This upright rod guides the presser that holds strip on a growing core; it stands on a 12 mm plate whose underside must stay flat, and slides in two bronze bushes of 20.03 mm bore. With the presser up, the bushes lie 23 to 68 mm and 98 to 143 mm above the rod's lower end, and the plate then travels 80 mm down, with free room above. A cylinder whose rod runs parallel, 68 mm away, pushes the plate down with 754 N while the core pushes back 64 mm from that cylinder's axis, some weld dust is about, and 30 machines are built a year.

The bushes set the diameter: 19.98 mm leaves 0.05 mm of play. The offset push bends the rod with 754 N x 64 mm = 48 N m, which makes about 62 N/mm² in a 20 mm section. With the presser right down, 103 mm stands free under the lower bush and bends by 0.16 mm.

Hardened shafting suits both the bronze and the dust, and comes ready ground, so it only needs cutting to length, chamfering and tapping.

At full travel the upper bush's top is 143 + 80 = 223 mm above the rod's lower end. A length of 230 mm keeps that bush filled, with 7 mm over.

An M8 thread, 25.5 mm deep in the lower end, takes a countersunk screw from under the plate, so the underside stays flat. Tilting the rod about the edge of its chamfered end would take 48 N m / 9 mm = 5.3 kN of screw force, well within an M8's preload. The 1 mm chamfers lead the rod into the bushes.

The part in FreeCAD (millimetres):

```python
"""Presser rod."""

import FreeCAD as App
import Part
from FreeCAD import Vector

GUIDE_ROD_D = 20
PRESS_ROD_L = 230


def tap(shape, d, pitch, length):
    """Tapped hole from z = 0, blind with the tap drill's run-out."""
    end = length + 2 * pitch
    drill_d = round(d - pitch + 0.01, 1)
    thread = Part.makeCylinder(d / 2, end)
    drill = Part.makeCylinder(drill_d / 2, 2 * pitch, Vector(0, 0, end))
    return shape.cut(thread).cut(drill)


def guide_rod(length):
    """Ground shafting from z = 0, tapped M8 in that end."""
    rod = Part.makeCylinder((GUIDE_ROD_D - 0.02) / 2, length)
    ends = [e for e in rod.Edges if isinstance(e.Curve, Part.Circle)]
    rod = rod.makeChamfer(1, ends)
    return tap(rod, 8, 1.25, 23)


result = guide_rod(PRESS_ROD_L)
Part.show(result)
```
